A lead screw raises a carriage inside a small serving robot. The carriage would spin with the screw unless something upright held it, and that is this part's job. It also ties two plates together.

- Datum: top face of the lower plate. The upper plate's underside is 87 mm above it. Both plates are 6 mm acrylic with a 3.4 mm hole on the part's axis, for M3 × 12 button screws from outside.
- The part's axis is 23 mm from the lead screw's axis and parallel to it.
- The carriage slides along the part over 68 mm. Its slot is 7 mm wide and longer in the radial direction.
- The motor's torque is at most 0.06 N m.
- The carriage may rock by 1° either way.
- Quantity: one a year.

The carriage presses sideways with 0.06 / 0.023 = 2.6 N. At mid-length of an 87 mm rod that bends it with 2.6 × 87 / 4 = 57 N mm, and a 6.35 mm round bar sees about 2 MPa. Strength therefore doesn't choose the diameter; the slot and the end threads do.

Stock 6.35 mm aluminium bar leaves 0.65 mm in the 7 mm slot. That is 0.33 mm each way, or 0.8° at 23 mm, inside the limit and loose enough not to jam.

The bar is faced to 87 mm, which sets the distance between the plates, and tapped M3 at both ends. Each screw reaches 6 mm into 10 mm of thread, so it clamps the plate before it bottoms. About 1.7 mm of wall remains round the thread.

The model, in build123d:

```python
"""Guide rod."""

from math import radians, tan
from build123d import *

PITCH = {3: 0.5, 4: 0.7}
DRILL_POINT = 118
DECK_T = 6
DECK_TOP = 160
DECK_UNDER = DECK_TOP - DECK_T
ROD_D = 6.35  # 1/4 inch bar
POST_THREAD = 10
CASTER = dict(wheel=50, width=20, height=61, trail=18, crown=32)
CLEAR_T = 6
CLEAR_UNDER = CASTER["height"]
CLEAR_TOP = CLEAR_UNDER + CLEAR_T
UP = (0, 0, 1)
DOWN = (0, 0, -1)
STANDING = (Align.CENTER, Align.CENTER, Align.MIN)


def boss(start, way, d, length, mode=Mode.ADD):
    with Locations(Plane(start, z_dir=way)):
        Cylinder(d / 2, length, align=STANDING, mode=mode)


def bore(start, way, d, length):
    boss(start, way, d, length, Mode.SUBTRACT)


def turned(profile, mode=Mode.ADD, place=Location()):
    """A profile of (radius, z), revolved."""
    with BuildSketch(Plane.XZ) as outline:
        Polygon(*profile, align=None)
    revolve(place * outline.sketch, Axis.Z.located(place), mode=mode)


def drilled(start, way, d, depth):
    """A blind hole that ends in the drill's point."""
    turned([(0, 0), (d / 2, 0), (d / 2, depth), (0, depth + d / 2 / tan(radians(DRILL_POINT / 2)))], Mode.SUBTRACT, Plane(start, z_dir=way).location)


def tap_drill_depth(size, depth):
    return depth + 3 * PITCH[size]


def tapped(start, way, size, depth):
    drilled(start, way, size - PITCH[size], tap_drill_depth(size, depth))
    bore(start, way, size, depth)


length = DECK_UNDER - CLEAR_TOP
size = 3
depth = POST_THREAD
across_flats = None

with BuildPart() as part:
    with BuildSketch():
        RegularPolygon(across_flats / 2, 6, major_radius=False) if across_flats else Circle(ROD_D / 2)
    extrude(amount=length)
    tapped((0, 0, 0), UP, size, depth)
    tapped((0, 0, length), DOWN, size, depth)

result = part.part
```
